Join a small brushed motor to the 36 mm ring gear of its planetary gearbox, on one axis, and close the gear space; 50,000 are needed a year. Forward from the motor's flat front face, its 13 mm boss rises 4.5 mm from a 0.6 mm root radius, beside two M3 threads 25 mm apart that accept at most 4 mm of screw; the ring has a 34.4 mm recess with its floor at 5.6 mm and its rim at 4.2 mm, and four M3 screws come through it on a 29.5 mm circle, 45 degrees from the motor's threads, their tips at 2.3 mm. A 22 mm washer with a 7.8 mm hole lies against the part at 5.6 mm, the motor's stall torque is 0.32 N m, and the room is 42 mm round, dry and at 0 to 40 °C.

Two centrings have to agree, so I turn the part from free-cutting steel and cut spigot and bore in one chucking. The 34.36 mm spigot has 0.04 mm of play in the ring, and the 13.1 mm bore 0.1 mm on the boss. The spigot is 1.5 mm long and the recess 1.4 mm deep, so it seats on the recess floor and the rims stay 0.1 mm apart. A 0.6 mm chamfer clears the boss's root radius.

Two M3 × 6 screws hold the motor, each taking 0.32 / 0.025 = 13 N at stall. Their 6 mm counterbores leave a 2.1 mm floor: 3.9 mm of screw enters the motor, and the 3 mm heads lie 0.5 mm below the washer's face.

The four screws from the ring find only about 3 mm of thread here, which is why I choose steel over aluminium. Their holes are tapped right through.

The model, in CadQuery:

```python
"""Adapter. z = 0 is the shoulder behind the spigot; +z runs back to the motor, whose front face lies at z = 4.1."""

import cadquery as cq

M3 = 3
M3_CLEAR = 3.2
EDGE = 0.3  # broken edges
FIRST_PIN_L = 6
PIN_L = 10
WASHER_T = 0.3
FLOAT = 0.2
CASE_D, FLANGE_L, RING_L, ADAPTER_L = 36, 8.2, 20, 4.1
PILOT_L = 2
CASE_SCREW_R = 14.75
CASE_SCREW_ANGLE = 45
SPIGOT_D = 34.36
BEARING_W = 5
BEARING_GAP = 1  # between the two bearings of the gearbox's output shaft
MOTOR_SCREW_R = 12.5
HEAD_BORE_D = 6
HEAD_FLOOR = 2.1
COLLAR_L = 0.4
BOSS_D = 13
BOSS_FILLET = 0.6
ADAPTER_Z = FLANGE_L + RING_L
BEARING_Z = [EDGE - PILOT_L, EDGE - PILOT_L + BEARING_W + BEARING_GAP]
COLLAR_Z = BEARING_Z[1] + BEARING_W
OUTPUT_CARRIER_Z = COLLAR_Z + COLLAR_L
FIRST_CARRIER_Z = OUTPUT_CARRIER_Z + PIN_L + FLOAT + WASHER_T
STACK_END_Z = FIRST_CARRIER_Z + FIRST_PIN_L + FLOAT + WASHER_T
REAR_SPIGOT_L = ADAPTER_Z - STACK_END_Z
ADAPTER_BORE = BOSS_D + 0.1

adapter = (
    cq.Workplane("XY")
    .circle(CASE_D / 2)
    .extrude(ADAPTER_L)
    .faces("<Z")
    .workplane(origin=(0, 0, 0))
    .circle(SPIGOT_D / 2)
    .extrude(REAR_SPIGOT_L)
)
adapter = adapter.faces("<Z or >Z").edges().chamfer(EDGE)
adapter = (
    adapter.faces(">Z")
    .workplane(origin=(0, 0, 0))
    .hole(ADAPTER_BORE)  # centres on the motor's boss
    .faces(">Z")
    .edges(cq.selectors.RadiusNthSelector(0))
    .chamfer(BOSS_FILLET)
)
adapter = (
    adapter.faces(">Z")
    .workplane(origin=(0, 0, 0))
    .polarArray(CASE_SCREW_R, CASE_SCREW_ANGLE, 360, 4)
    .hole(M3)
)
adapter = (
    adapter.faces("<Z")
    .workplane(origin=(0, 0, 0))
    .pushPoints([(MOTOR_SCREW_R, 0), (-MOTOR_SCREW_R, 0)])
    .cboreHole(M3_CLEAR, HEAD_BORE_D, REAR_SPIGOT_L + ADAPTER_L - HEAD_FLOOR)
)

result = adapter
```
